Inside a lab instrument, a shelf spans two side walls whose inner faces are at x ±144 and carries about 3 kg of air parts and circuit boards; 200 are needed a year. Its top is at height 150, between y −20 and 255, and M4 screws come through the walls at height 162, y 40, 140 and 235. From below, M4 screws hold a manifold at (±20, 6/78) and an air reservoir at (108±14, 170±45). Three boards stand 6.5 mm above the shelf on M3 posts at (24±46, 172±66), (−102±30, 23±34) and (−86±47, 174±69), and leads and air tubes pass through two 25 mm grommets at (−92, 78) and (122, 34). The shelf goes in sideways before the second wall is fitted.

Thirty newtons over a 288 mm span is a light load, so 1.5 mm steel is enough if its edges are turned up. As a flat sheet it would sag about 0.6 mm; 10 mm edges at front and rear stiffen it well below that.

It is cut by laser and bent, with no welding. The low edges are bent first, then the two 20 mm side lips. These lips stand against the walls and carry clinched M4 nuts at height 162, so the screws go in from outside and nobody has to hold a nut. The lips stop short of the corners to leave the bends free.

The boards' posts are clinched into the sheet too, which keeps the underside clear for leads. Manifold and reservoir have plain 4.5 mm holes, since their threads are in the parts themselves. Zinc plating protects the sheet.

The model, in CadQuery:

```python
"""Shelf."""

import cadquery as cq

FRAME_X, SHEET = 144, 1.5  # inner face of the side frames, and the chassis' sheet
SHELF_Z, SHELF_Y, SHELF_LIP, SHELF_EDGE = 150, (-20, 255), 20, 10
SHELF_SCREWS, SHELF_SCREW_Z = (40, 140, 235), 162
GROMMETS = ((-92, 78), (122, 34))
GROMMET_HOLE = 25
MANIFOLD_AT = (0, 38)
MANIFOLD_SCREWS = [(x, y) for x in (-20, 20) for y in (-32, 40)]
RESERVOIR_AT = (108, 170)
RESERVOIR_SCREWS = [(x, y) for x in (-14, 14) for y in (-45, 45)]
BOARDS = {"controller": ((24, 172), (100, 140)), "bridge": ((-102, 23), (68, 76)), "computer": ((-86, 174), (102, 146))}  # place and size
BOARD_HOLE_IN = 4
CLEAR = {2: 2.4, 3: 3.4, 4: 4.5, 5: 5.5, 6: 6.6}
CLINCH = {3: (4.2, 6.3, 1.5), 4: (5.4, 7.9, 2), 5: (6.4, 8.7, 2)}  # hole, body and height
ABOVE = (0, 0, 1)
FRONT = (0, -1, 0)
REAR = (0, 1, 0)


def grid(width, length):
    return [(x * width / 2, y * length / 2) for x in (-1, 1) for y in (-1, 1)]


def flange(start, end, out, rise, length, sheet=SHEET):
    """A square flange on a sheet, from start to end along the middle of its edge; length is measured over the outside."""
    start, end = cq.Vector(*start), cq.Vector(*end)
    plane = cq.Plane(origin=(start + end) * 0.5, xDir=out, normal=cq.Vector(*out).cross(cq.Vector(*rise)))
    half, top = sheet / 2, length - sheet / 2
    return (
        cq.Workplane(plane)
        .moveTo(-sheet, -half)
        .lineTo(0, -half)
        .tangentArcPoint((2 * sheet, 1.5 * sheet), relative=False)
        .lineTo(2 * sheet, top)
        .lineTo(sheet, top)
        .lineTo(sheet, 1.5 * sheet)
        .tangentArcPoint((0, half), relative=False)
        .lineTo(-sheet, half)
        .close()
        .extrude((end - start).Length / 2, both=True)
    )


def board_holes(name):
    return grid(*(side - 2 * BOARD_HOLE_IN for side in BOARDS[name][1]))


x, z, bend = FRAME_X - 2 * SHEET, SHELF_Z - SHEET / 2, 2 * SHEET
front, rear = SHELF_Y[0] + bend, SHELF_Y[1] - bend
shelf = cq.Workplane("XY", origin=(0, (front + rear) / 2, z)).box(2 * x, rear - front, SHEET)

holes = [(GROMMETS, (0, 0), GROMMET_HOLE), (MANIFOLD_SCREWS, MANIFOLD_AT, CLEAR[4]), (RESERVOIR_SCREWS, RESERVOIR_AT, CLEAR[4])]
for points, origin, d in holes + [(board_holes(name), at, CLINCH[3][0]) for name, (at, _) in BOARDS.items()]:
    shelf = shelf.cut(cq.Workplane("XY", origin=(*origin, z)).pushPoints(points).circle(d / 2).extrude(SHEET, both=True))

for s in (-1, 1):
    shelf = shelf.union(flange((s * x, front + bend, z), (s * x, rear - bend, z), (s, 0, 0), ABOVE, SHELF_LIP))
for y, out in ((front, FRONT), (rear, REAR)):
    shelf = shelf.union(flange((bend - x, y, z), (x - bend, y, z), out, ABOVE, SHELF_EDGE))

screws = (
    cq.Workplane("YZ")
    .pushPoints([(y, SHELF_SCREW_Z) for y in SHELF_SCREWS])
    .circle(CLINCH[4][0] / 2)
    .extrude(FRAME_X + SHEET, both=True)
)
result = shelf.cut(screws)
```
